- Job: close the front of a robot's electronics bay and hold its safety scanner level.
- Datum: robot's centreline (y), ground (z), drive axle (x, rearward), in mm.
- Scanner: 1.2 kg, its back on a plane at x = -213, with M5 threads at y = ±36, z = 258 and 298. Its centre of mass lies about 53 mm ahead. Allow for 2 g over sills.
- Scanner's window: 96 mm across, about an upright axis at x = -266, y = 0. It hangs through a 99 mm hole in a fixed plate at z = 180 to 183.
- The scan plane must be adjustable in roll by about 1 degree each way at assembly.
- Bay: side walls' inner faces at y = ±174, floor's top at z = 231, frame's underside at z = 376.
- Three leads pass forward, at y = ±98, z = 277, and at y = 0, z = 335. The largest plug to be threaded through needs a 19 mm opening.
- 300 a year, dry indoor use.

Strength hardly matters here: at 2 g the scanner weighs 24 N, and its moment of 24 × 53 = 1,270 N mm pulls the upper screws with about 32 N over their 40 mm spacing. What counts is that the face stays flat and square to the bay.

So the part is a shallow tray of 3 mm aluminium 5052-H32, with flanges on all four sides turned back into the bay. They are riveted to walls, floor and frame, and hold the web along every edge. The flanges stop short of the corners, so the four bends don't collide.

The scanner's holes are 6.6 mm for M5 screws. The 0.8 mm of play, 41 mm from the pattern's centre, would let it roll by 1.1 degrees each way before the screws are tightened. But the window has only 1.5 mm of room in the plate, 98 mm below that centre, and touches it at 0.9 degrees. The plate's hole must be opened from 99 to 101 mm before it is made: at 1.1 degrees the window moves 1.9 mm there, which then leaves 0.6 mm.

Three 25 mm holes take rubber grommets with a 19 mm bore, which pass the plug and guard the leads.

The part in build123d (millimetres):

```python
"""Scanner bulkhead."""

import math
from build123d import *

TOP = 382
PLATE, BEND_R, FLANGE, FLANGE_HOLE = 3, 4, 19, 17  # a flange's flat, and its holes from the web's far face
BEND = PLATE + BEND_R
RIVET_HOLE = 5
CLEAR = {3: 3.4, 4: 4.5, 5: 5.5, 6: 6.6}
FLOOR_Z, LINER_Z, SHELF_Z, FRAME_Z = 40, 180, 228, TOP - 2 * PLATE  # undersides
WALL_Y = 100
BULKHEAD_X = -174
WALL_OUT = WALL_Y + PLATE
SHELF_TOP = SHELF_Z + PLATE
BAY_Y = 174
BAY_FRONT = -213
BAY_REAR = 252
VEE_X = -212
VEE_Y = 72
VEE_ANGLE = 35
CORNER_Z, CORNER_XS = 104, (232, 272)  # brackets elsewhere on the robot; this part's shape doesn't depend on them
BATTERY_FRONT = -48
AXLE_Z = 100
TAIL_X = 70
SPEAKER_Y = 98
WAY_D = 25
FRONT_WAYS = ((-SPEAKER_Y, 277), (SPEAKER_Y, 277), (0, 335))
SIDES = (-1, 1)
UP, DOWN, AHEAD, ASTERN = (0, 0, 1), (0, 0, -1), (-1, 0, 0), (1, 0, 0)


def sin(angle):
    return math.sin(math.radians(angle))


def cos(angle):
    return math.cos(math.radians(angle))


def seat(at, out):
    """The face on which a fastener bears; z points out of the work."""
    return Plane(at, z_dir=out)


def placed(places, seats):
    return [Plane(p.location * s.location) for p in places for s in seats]


def holes(seats, d, depth, start=0):
    """Holes in the part that is being built, from start to depth below each seat."""
    add([Solid.make_cylinder(d / 2, depth - start + 1, s.offset(-depth - 0.5)) for s in seats], mode=Mode.SUBTRACT)


def polygon(*corners, radius=0):
    face = Face(Wire.make_polygon(corners))
    return face.fillet_2d(radius, face.vertices()) if radius else face


def span(x0, x1, y0, y1, radius=0):
    return polygon((x0, y0), (x1, y0), (x1, y1), (x0, y1), radius=radius)


def sheet(plane, outline, t=PLATE, mode=Mode.ADD):
    """A flat of sheet, on the plane of its underside."""
    for face in outline.faces():
        add(Solid.extrude(plane.location * face, plane.z_dir * t), mode=mode)
    return plane


def flange(plane, a, b, angle, leg=FLANGE, t=PLATE, r=BEND_R):
    """Bends a flange off the edge from a to b, which has the sheet on its right; leg is its length or its outline. Gives the leg's plane: x along the edge, y outward."""
    start, end = plane.from_local_coords(a), plane.from_local_coords(b)
    edge, width = Plane(start, x_dir=end - start, z_dir=plane.z_dir), (end - start).length
    axis = Axis(edge.from_local_coords((0, 0, t + r if angle > 0 else -r)), edge.x_dir * math.copysign(1, angle))
    add(Solid.revolve(edge.location * polygon((0, 0, 0), (width, 0, 0), (width, 0, t), (0, 0, t)), abs(angle), axis))
    turn = lambda v: v.rotate(Axis((0, 0, 0), axis.direction), abs(angle))
    bent = Plane(axis.position + turn(start - axis.position), x_dir=edge.x_dir, z_dir=turn(edge.z_dir))
    if not isinstance(leg, Face):
        leg = span(0, width, 0, leg)
        leg = leg.fillet_2d(t, leg.vertices().group_by(Axis.Y)[-1])
    return sheet(bent, leg, t)


STOP_BRACKETS = [Plane((TAIL_X, side * WALL_OUT, AXLE_Z), x_dir=ASTERN, z_dir=(0, side, 0)) for side in SIDES]


def on_vee(side, along, back):
    """A point of a slanted wall under the bay's floor, a neighbour: along it from its corner, and back from its face."""
    return (VEE_X + along * sin(VEE_ANGLE) + back * cos(VEE_ANGLE), side * (VEE_Y + along * cos(VEE_ANGLE) - back * sin(VEE_ANGLE)))


BAY_HOLE_Y, BAY_ZS = BAY_Y + FLANGE_HOLE, (SHELF_TOP + 30, FRAME_Z - 30)
STOP_SEATS = [seat((0, side * 26, PLATE), UP) for side in SIDES]
RIVETS = {
    "Floor rivet": [seat((x, side * (WALL_OUT + PLATE), FLOOR_Z + FLANGE_HOLE), (0, side, 0)) for side in SIDES for x in (-30, 30, 115, 148, 228, 265)],
    "Bulkhead rivet": [*[seat((BULKHEAD_X, side * (WALL_OUT - FLANGE_HOLE), z), AHEAD) for side in SIDES for z in (78, 125, 160)],
                       *[seat((BULKHEAD_X, side * 22, FLOOR_Z + FLANGE_HOLE), AHEAD) for side in SIDES]],
    "Battery stop rivet": [seat((BATTERY_FRONT - FLANGE_HOLE, side * WALL_OUT, z), (0, side, 0)) for side in SIDES for z in (165, 205)],
    "Stop bracket rivet": placed(STOP_BRACKETS, STOP_SEATS),
    "Corner bracket rivet": [seat((x, side * (WALL_OUT + PLATE), CORNER_Z + PLATE - FLANGE_HOLE), (0, side, 0)) for side in SIDES for x in (CORNER_XS[0] + 8, CORNER_XS[1] - 8)],
    "Bay floor rivet": [*[seat((x, side * BAY_HOLE_Y, SHELF_Z), DOWN) for side in SIDES for x in (-195, -75, 75, 225)],
                        *[seat((x, y, SHELF_Z), DOWN) for x, ys in ((BAY_FRONT + FLANGE_HOLE, (-145, -30, 30, 145)), (BAY_REAR - FLANGE_HOLE, (-60, 60))) for y in ys]],
    "Bay corner rivet": [seat((x, side * (BAY_Y + PLATE), z), (0, side, 0)) for side in SIDES for x in (BAY_FRONT + FLANGE_HOLE, BAY_REAR - FLANGE_HOLE) for z in BAY_ZS],
    "Slot floor rivet": [seat((*on_vee(side, along, FLANGE_HOLE), LINER_Z), DOWN) for side in SIDES for along in (70, 150)],
    "Slot wall rivet": [seat((*on_vee(side, along, FLANGE_HOLE), SHELF_TOP), UP) for side in SIDES for along in (52, 118)],
    "Shelf rivet": [seat((x, side * 140, SHELF_TOP), UP) for side in SIDES for x in (-88, 60, 130, 205)],
}
FRAME_RIVETS = [*[seat((x, side * BAY_HOLE_Y, FRAME_Z + PLATE), UP) for side in SIDES for x in (-190, -28, 130, 230)],
                *[seat((BAY_FRONT + FLANGE_HOLE, side * 80, FRAME_Z + PLATE), UP) for side in SIDES]]
SCANNER_SCREWS = [seat((BAY_FRONT + PLATE, side * 36, z), ASTERN) for side in SIDES for z in (258, 298)]


def rivet_holes(*names):
    holes([s for name in names for s in RIVETS[name]], RIVET_HOLE, 2 * PLATE)


def bay_bulkhead(x, angle):
    """The web and three flanges of a bulkhead across the bay, in the part that is being built."""
    half, low, high = BAY_Y - BEND, SHELF_TOP + BEND, FRAME_Z - BEND
    web = sheet(Plane.YZ.offset(x), span(-half, half, low, high))
    flange(web, (half, high - 4), (half, low + 4), angle)
    flange(web, (-half, low + 4), (-half, high - 4), angle)
    flange(web, (half - 4, low), (4 - half, low), angle)
    return web, half - 4, high


with BuildPart() as bulkhead:
    web, half, high = bay_bulkhead(BAY_FRONT, 90)
    flange(web, (-half, high), (half, high), 90)
    rivet_holes("Bay floor rivet", "Bay corner rivet")
    holes(FRAME_RIVETS, RIVET_HOLE, 2 * PLATE)
    holes(SCANNER_SCREWS, CLEAR[6], PLATE)  # their play lets the scan plane be levelled
    holes([seat((BAY_FRONT, y, z), AHEAD) for y, z in FRONT_WAYS], WAY_D, PLATE)

result = bulkhead.part
```
